Needed: the middle length of a robot's forearm, between a turning tube and the wrist. It adds weight far from the shoulder, so it should be light. The datum is the rear joint face.

- Rear neighbour: a 224 mm flange, 20 mm thick, with a spigot of 159.95 × 6 mm, twelve 13.5 mm holes on a 198 mm circle, starting at 15°, and two 12.1 mm dowel holes on it at 30° and 210°.
- Front neighbour, at 450 mm: a 160 mm recess 7 mm deep, with twelve M12 threads and two 12.1 mm dowel holes in the same places.
- Screws at the front are fitted from behind the joint, by hand.
- Cables need an opening of 65 mm.
- Bending at the rear face: 2.6 kNm at rest, 5.2 kNm in a hard stop. Twist: up to 2.1 kNm.
- Indoor use, 50 a year.

Aluminium weighs well under half as much as iron, and the loads allow it. A cast A356 tube of about 162 mm with 14 mm walls sees 5.2e6 / 222,000 = 23 MPa in a hard stop, even without its ribs.

Six outer ribs, 14 mm thick, run from flange to flange. They stand midway between screws, so heads and washers at the front flange stay free to reach. The rear flange is 34 mm thick, for the long threads that aluminium needs.

At each joint a spigot centres and two dowels set the angle. Friction carries the twist: 12 × 36 kN × 0.12 × 0.099 m = 5.1 kNm.

Sand cores form the ribs and the hollow. Halfway along, an 8 mm web with an 84 mm opening takes the screws that hold the casting while both flanges are milled.

The part in CadQuery (millimetres):

```python
"""Arm extender."""

import math
import cadquery as cq

LEAD_IN = 1  # chamfer at the mouth of each seat
PLAY = 0.05  # off each spigot that slides into its seat
CLEARANCE = {12: 13.5}
DRILL_POINT = 118
TOOLING_HOLE = 8  # castings are screwed to the machine's table through these

DOWEL = (12, 24)
EXTENDER_LENGTH = 450
ARM_SPIGOT = (160, 6)
SCREW_CIRCLE = 198
SPIGOT_RADIUS = (ARM_SPIGOT[0] - PLAY) / 2
SPIGOT_END = EXTENDER_LENGTH + ARM_SPIGOT[1]
EXTENDER_SECTION = [
    (0, 0), (112, 0), (112, 34, 5), (82, 36, 8), (80, 427, 5), (112, 427), (112, EXTENDER_LENGTH),
    (SPIGOT_RADIUS, EXTENDER_LENGTH), (SPIGOT_RADIUS, SPIGOT_END - LEAD_IN),
    (SPIGOT_RADIUS - LEAD_IN, SPIGOT_END), (0, SPIGOT_END),
]
EXTENDER_ROOM = [(0, -60), (68, -60), (66, 520), (0, 520)]
EXTENDER_RIB = [(70, 20), (104, 20), (92, 90, 200), (90, 380, 100), (100, 427), (70, 427)]
EXTENDER_WEB = (221, 229, 84)  # from, to, opening; it is screwed to the machine's table by this


def figure(points):
    """A polygon; a third number rounds that corner."""
    outline = [p[:2] for p in points]
    sketch = cq.Sketch().polygon(outline + outline[:1])
    for x, y, radius in [p for p in points if len(p) > 2]:
        sketch = sketch.reset().vertices(cq.selectors.NearestToPointSelector((x, y, 0))).fillet(radius)
    return sketch.reset()


def spun(section):
    """Revolves points (radius, height) about Z."""
    return cq.Workplane("XZ").placeSketch(figure(section)).revolve(360, (0, 0, 0), (0, 1, 0))


# Flanged tube with six ribs
body = spun(EXTENDER_SECTION)
rib = cq.Workplane("XZ").placeSketch(figure(EXTENDER_RIB)).extrude(7, both=True)
for angle in range(0, 360, 60):
    body = body.union(rib.rotate((0, 0, 0), (0, 0, 1), angle))
body = body.cut(spun(EXTENDER_ROOM))

# Web with its tooling holes
web_thickness = EXTENDER_WEB[1] - EXTENDER_WEB[0]
web = (
    cq.Workplane("XY", origin=(0, 0, EXTENDER_WEB[0]))
    .circle(145 / 2)
    .circle(EXTENDER_WEB[2] / 2)
    .extrude(web_thickness)
)
tooling_holes = (
    cq.Workplane("XY", origin=(0, 0, EXTENDER_WEB[0]))
    .polarArray(106 / 2, 0, 360, 6)
    .circle(TOOLING_HOLE / 2)
    .extrude(web_thickness)
)
body = body.union(web.cut(tooling_holes))

# Seat for the arm's spigot
seat_radius, seat_depth = ARM_SPIGOT[0] / 2, ARM_SPIGOT[1] + 1
body = body.cut(spun([
    (0, 0), (seat_radius + LEAD_IN, 0), (seat_radius, LEAD_IN), (seat_radius, seat_depth), (0, seat_depth),
]))

# Tapped holes in the lower flange, clearance holes in the upper one
tapped = cq.Workplane("XY").polarArray(SCREW_CIRCLE / 2, 15, 360, 12).circle(12 / 2).extrude(36)
clear = (
    cq.Workplane("XY", origin=(0, 0, EXTENDER_LENGTH))
    .polarArray(SCREW_CIRCLE / 2, 15, 360, 12)
    .circle(CLEARANCE[12] / 2)
    .extrude(-23)
)
body = body.cut(tapped).cut(clear)

# Reamed dowel holes in both flanges
pin_radius, pin_depth = DOWEL[0] / 2, DOWEL[1] / 2 + 1
point = pin_radius / math.tan(math.radians(DRILL_POINT / 2))
lower_pin = spun([(0, 0), (pin_radius, 0), (pin_radius, pin_depth), (0, pin_depth + point)])
upper_pin = lower_pin.mirror("XY").translate((0, 0, EXTENDER_LENGTH))
for angle in (30, 210):
    x = SCREW_CIRCLE / 2 * math.cos(math.radians(angle))
    y = SCREW_CIRCLE / 2 * math.sin(math.radians(angle))
    body = body.cut(lower_pin.translate((x, y, 0))).cut(upper_pin.translate((x, y, 0)))

result = body
```
